A robot's ABS water tank is closed for good by this part, which also houses the pump. Datum: robot centre at floor level, x rearward, z up; mm.

- Ledge 2 wide at z 53. Its outer edge: front x 91.7, sides y ±74.4, rear radius 172.6. A finger recess cuts in from the rear to x 154.7, y ±13.6.
- Pump: 12 wide, 10 high, 43 long (y −5 to 38), on x 119. Silicone tubes of 5 go down at y 10 and y 0; the second enters a standpipe, top z 49.2, about 8.3 across, to be sealed too.
- The pump must stay dry. A cover lies at z 61.6, with a 1.5 foam gasket to squeeze by a third, and 2.2 screws at (132, ±62), seats z 60.
- Filler at (135, −42): plug skirt 16.8, flange 20 at z 58.
- Vent valve for a 4 mm hole at (140, 30).
- Ultrasonic welder available; 50,000 a year.

The tank is ABS, so the lid is too, and the two weld by ultrasound without gasket or screws. A fine ridge with 45° flanks runs round the underside above the ledge, and a second one stands over the standpipe. Both are 0.3 mm high, and they melt to form the seams. A tapered spigot, 2 mm deep, centres the lid in the opening.

The plate is 2 mm thick. A pump standing on it would reach z 65.3, well above the cover. So it lies in a well whose floor is at z 51.5, and ends at z 61.5. These are heights as moulded: the lid sinks by 0.3 mm as its ridges melt. The well's walls rise to z 60.9 as a dam, which the weld lowers to z 60.6. The gasket is squeezed there from 1.5 to 1 mm, so that spilt water stays out. The two screw bosses are likewise moulded to z 60.3 and the filler neck to z 58.3, and they come down to the z 60 and z 58 that the cover and the plug need. Without this extra 0.3 mm, the dam would end at z 60.3 and the screws' seats at z 59.7. A cover held at z 61.6 would then squeeze the gasket only to 1.3 mm (13%), and one drawn down by its screws would sit askew, since its rear edge rests on the tank's wall at z 61.6. A notch in the dam lets the leads through and is then filled with silicone. Four small ribs cradle the pump.

The tubes press into 4.6 mm holes. The filler neck has a 16 mm bore, which squeezes the plug's skirt. Two bosses take the cover's screws.

The part in build123d (millimetres):

```python
"""Tank lid. Welded onto the tank's ledge and the standpipe. It is drawn as moulded, standing on its two energy directors, which melt away under the horn."""

import math
from build123d import *

LEFT, RIGHT = -1, 1
SIDES = (LEFT, RIGHT)
DRAFT = 0.6  # on moulded walls, ribs and bosses
THIN = 2.0
INSIDE_R = THIN / 2
PILOT_S = 1.7
BOSS_S = 5.2
BODY_R = 175
LEAN = 1
SHELL_FOOT = 18
BIN_HALF = 76
BIN_TOP = 63.6
PARTITION_X = 91
TANK_Z = 53
BIN_RIM = 60.6
TANK_WALL, TANK_LEDGE, BEAD, FILLER_TOP = 1.6, 2, 0.3, 58
PUMP_Z, PUMP_BOX, PUMP_CORNER = 51.5, (8.6, -8.5, 44), 3  # the pump's box: half width, and its ends in y
TANK_LID_Z = (TANK_Z + BEAD, TANK_Z + BEAD + THIN)
GRIP_X = 156.3
GRIP_HALF = 12
LID_Z = BIN_TOP - THIN
PUMP_X, DIP_Y, DRIP_Y, FILLER_AT, VALVE_AT = 119, 10, 0, (135, -42), (140, 30)
COVER_SCREWS = [(132, s * 62) for s in SIDES]
COVER_SEAT = LID_Z


def tan(angle):
    return math.tan(math.radians(angle))


def skin(z, inset=0):
    """Radius of the side wall at height z."""
    return BODY_R - (z - SHELL_FOOT) * tan(LEAN) - inset


def outline(points, r=0, corners=None):
    """A sketch through the points, with all corners or those numbered rounded to r."""
    anticlockwise = sum(a[0] * b[1] - a[1] * b[0] for a, b in zip(points, points[1:] + points[:1])) > 0
    sketch = Face(Wire.make_polygon(points if anticlockwise else points[::-1]))
    if r:
        chosen = points if corners is None else [points[k] for k in corners]
        sketch = sketch.fillet_2d(r, [v for v in sketch.vertices() if any(math.dist((v.X, v.Y), p) < 1e-6 for p in chosen)])
    return sketch


def rect(x0, x1, y0, y1, r=0, grow=0):
    (x0, x1), (y0, y1) = sorted((x0, x1)), sorted((y0, y1))
    return outline([(x0 - grow, y0 - grow), (x1 + grow, y0 - grow), (x1 + grow, y1 + grow), (x0 - grow, y1 + grow)], r)


def tail(x, half, r, corner=0):
    """A sketch with a straight front at x, straight sides and a back of radius r about the robot's centre."""
    end = math.sqrt(r * r - half * half)
    corners = [(end, half), (x, half), (x, -half), (end, -half)]
    sketch = Face(Wire([*Wire.make_polygon(corners, close=False).edges(), Edge.make_three_point_arc(corners[3], (r, 0), corners[0])]))
    return sketch.fillet_2d(corner, sketch.vertices().group_by(Axis.X)[0]) if corner else sketch


def prism(sketch, z0, z1, draft=DRAFT):
    """The sketch extruded from z0 to z1, narrowing on its way."""
    way = Vector(0, 0, abs(z1 - z0))
    solid = Solid.extrude_taper(sketch, way, draft) if draft else Solid.extrude(sketch, way)
    return (solid if z1 > z0 else solid.mirror(Plane.XY)).moved(Pos(0, 0, z0))


def cone(at, d, z0, z1, draft=DRAFT):
    base, h = Plane((*at, z0), x_dir=(1, 0, 0), z_dir=(0, 0, z1 - z0)), abs(z1 - z0)
    return Solid.make_cone(d / 2, d / 2 - h * tan(draft), h, base) if draft else Solid.make_cylinder(d / 2, h, base)


def turned(profile, r=0, corners=None):
    """A profile in (radius, z) revolved about z."""
    return Solid.revolve(outline(profile, r, corners).moved(Plane.XZ.location), 360, Axis.Z)


def pad(sketch, z0, z1, draft=DRAFT):
    add(prism(sketch, z0, z1, draft))


def pocket(sketch, z0, z1, draft=DRAFT):
    cut(prism(sketch, z0, z1, draft))


def bosses(places, d, z0, z1, draft=DRAFT):
    add([cone(at, d, z0, z1, draft) for at in places])


def holes(places, d, z0, z1, draft=0):
    cut(*(cone(at, d, z0, z1, draft) for at in places))


def pilots(places, d, mouth, end):
    """Drafted holes for thread-forming screws, of diameter d halfway along the screw."""
    holes(places, d + 0.08, mouth, end, DRAFT)


def cut(*tools):
    add(list(tools), mode=Mode.SUBTRACT)


BIN_R = skin(BIN_TOP)


def tank_body(inset, z0, z1, draft=DRAFT):
    """The tank's plan round the recess, inset from the walls above its ledge, and narrowing from z0 to z1."""
    wall = TANK_WALL + inset
    recess = rect(GRIP_X, 200, -GRIP_HALF, GRIP_HALF, 0, wall + abs(z1 - z0) * tan(draft))
    return prism(tail(PARTITION_X + 0.7 + inset, BIN_HALF - wall, BIN_R - wall), z0, z1, draft) - prism(recess, z1, z0, draft)


def round_tank_body(inset, z0, z1, draft=DRAFT, floor=True, r=INSIDE_R):
    """The same with its upright corners rounded, and those round its floor at z1."""
    body = tank_body(inset, z0, z1, draft).solid()
    return body.fillet(r, [edge for edge in body.edges() if (z1 - 0.1 if floor else z1 + 0.1) < edge.center().Z < z0 - 0.1])


def pump_box(grow=0):
    half, y0, y1 = PUMP_BOX
    return rect(PUMP_X - half, PUMP_X + half, y0, y1, PUMP_CORNER + grow, grow)


(low, top), tubes, seam, floor = TANK_LID_Z, [(PUMP_X, DIP_Y), (PUMP_X, DRIP_Y)], TANK_LEDGE - 0.7, PUMP_Z - THIN
dam, seat, neck = BIN_RIM + BEAD, COVER_SEAT - 1.6 + BEAD, FILLER_TOP + BEAD  # moulded higher by what the lid sinks as it is welded
with BuildPart() as part:
    add(tank_body(0.6, low, top))
    add(tank_body(seam - 0.05 - BEAD, low, TANK_Z, 45) - tank_body(seam + 0.05, TANK_Z, low, 45))
    add(round_tank_body(TANK_LEDGE + 0.15, low, low - 2, 10, floor=False) - tank_body(TANK_LEDGE + 1.4, low - 2, low, 5))  # a tapered spigot centres it
    # The pump's dry box: a well with a dam, which the cover's gasket shuts; the notch for the leads is filled with silicone
    pad(pump_box(), low, floor)
    pad(pump_box(), top, dam)
    pocket(pump_box(-1.4), dam, PUMP_Z)
    pocket(rect(PUMP_X - 1.6, PUMP_X + 1.6, PUMP_BOX[2] - 2, PUMP_BOX[2] + 1), dam, dam - 2.6)
    add(turned([(3.35 - BEAD, floor), (3.35, floor - BEAD), (3.45, floor - BEAD), (3.45 + BEAD, floor)]).moved(Pos(PUMP_X, DRIP_Y)))
    add([prism(rect(PUMP_X + s * 6, PUMP_X + s * 7.5, y - 0.8, y + 0.8), PUMP_Z, PUMP_Z + 2.9, 0) for s in SIDES for y in (-2, 13)])  # cradle of the pump
    bosses([FILLER_AT], 19.6, top, neck)
    bosses(COVER_SCREWS, BOSS_S, top, seat)
    holes([FILLER_AT], 16, neck, low, DRAFT)
    pilots(COVER_SCREWS, PILOT_S, seat, low + 0.9)
    holes(tubes, 4.6, floor, PUMP_Z)
    holes([VALVE_AT], 4, low, top)

result = part.part
```
